This is the barrel of a hand-driven dosing pump, in which a ground alumina piston of 21.985 mm diameter slides 78.9 mm with 0.015 mm of play and no wiper. Heights count from the flat floor it stands on: a 24 x 2 mm O-ring seals under it, a ring nut of 29.4 mm bore is lowered over its open end and presses on it with a 45° cone that is 33 mm across at 3 mm height, the piston's lower end travels from 0.2 to 79.1 mm, and a 25.4 mm collar on the piston's head comes down to 169.5 mm. It holds water or ethanol at 15 to 40 °C and up to 1.3 bar, when someone presses against a closed outlet; 10,000 are made a year.

With 0.015 mm of play, the barrel must hardly grow with heat and must not swell in the liquid. Borosilicate glass does both and stays close to alumina: over 20 degrees the fit changes by about 0.002 mm.

Foot and mouth are formed on a glass lathe. After annealing, the 22 mm bore is honed to suit its piston and the foot is ground flat for the O-ring.

The foot is 33 mm across and 3 mm high at its edge, so it covers the ring. Above that a 45° cone takes the nut, which centres the barrel as it clamps.

The wall is 2.5 mm. At 1.3 bar the hoop stress is 0.13 x 11 / 2.5 = 0.6 N/mm².

A height of 166 mm stays 3.5 mm under the collar and keeps 83 mm of piston in the straight bore at full lift. The last 4 mm flare to 24 mm inside to lead the piston in. Outside, the flare ends at 28.6 mm, so the nut still passes.

The part in FreeCAD (millimetres):

```python
"""Cylinder. Borosilicate barrel with a foot flange and a flared mouth"""

import FreeCAD as App
import Part
from FreeCAD import Vector

BORE = 22
GLASS_R = 13.5
GLASS_H = 166
FOOT_R = 16.5
FOOT_H = 3


def revolved(points):
    """An outline of (r, z) turned about Z."""
    outline = [Vector(x, 0, z) for x, z in points]
    face = Part.Face(Part.makePolygon(outline + outline[:1]))
    return face.revolve(Vector(0, 0, 0), Vector(0, 0, 1), 360)


r = BORE / 2

result = revolved([(r, 0), (FOOT_R, 0), (FOOT_R, FOOT_H), (GLASS_R, FOOT_H + FOOT_R - GLASS_R), (GLASS_R, GLASS_H - 4),
                 (GLASS_R + 0.8, GLASS_H), (r + 1, GLASS_H), (r, GLASS_H - 4)])
Part.show(result)
```
